Labels and tape fall off the edge of a short roller bed on to its gearmotor. We want a cover there. Datum is the outer face of the bed's side plate, at its top edge.

- The side is 559 mm long, and the rollers stand 2 mm above its top edge. Cases may slide over that edge.
- The gearmotor is bolted to the outer face and reaches 130 mm out from it. The top of the motor is 150 mm below datum, and its end stops 40 mm short of the bed's infeed end.
- The motor's terminal box starts 115 mm out from the face and must stay reachable from above.

The infeed end should be closed above the motor too. Only 5 mm separate it from the next bed. Loads are a resting hand at most. One per machine, 12 a year.

One strip of sheet with one fold does both jobs. The flat part runs the bed's full 559 mm, level with the top edge of the side, so it stays 2 mm under the rollers and cannot catch a case. At the infeed end the strip turns down 150 mm, to the level of the motor's top, and closes that end over the strip's width. The lip stays within the bed's length, so the 5 mm gap to the next bed remains.

The strip is 110 mm wide. A strip of 60 mm would cover the zone next to the rollers, where scraps drop, but the motor reaches 130 mm out, so 70 mm of it would stay bare, and the infeed end would stay open there too. At 110 mm the strip ends 5 mm before the terminal box, so a plug can still be reached from above, and only the outer 20 mm of the motor's round flank are left uncovered, at the infeed end too.

Sheet of 3.04 mm S235 is stiff enough for a hand and easy to weld along the side plate. It is laser-cut, folded and painted.

CAD program (CadQuery, mm):

```python
"""Row bed hood. The origin lies at the bed's infeed end, level with the datum and in the middle of the strip's width.
x points along the bed to the infeed end, y up and z away from the side plate, whose outer face is at z = -55."""

import cadquery as cq

T3 = 3.04
BEND_R = {T3: 4}
ROW_BED = dict(rollers=11, pitch=50.8)
ROW_HOOD = (110, 150)  # width, which ends 5 before the motor's terminal box, and drop

width, drop = ROW_HOOD
length = ROW_BED["rollers"] * ROW_BED["pitch"]
inner_r = BEND_R[T3]
outer_r = inner_r + T3

result = (
    cq.Workplane("XY")
    .moveTo(0, -drop)
    .vLineTo(-outer_r)
    .tangentArcPoint((-outer_r, outer_r))
    .hLineTo(-length)
    .vLine(-T3)
    .hLineTo(-outer_r)
    .tangentArcPoint((inner_r, -inner_r))
    .vLineTo(-drop)
    .close()
    .extrude(width / 2, both=True)
)
```
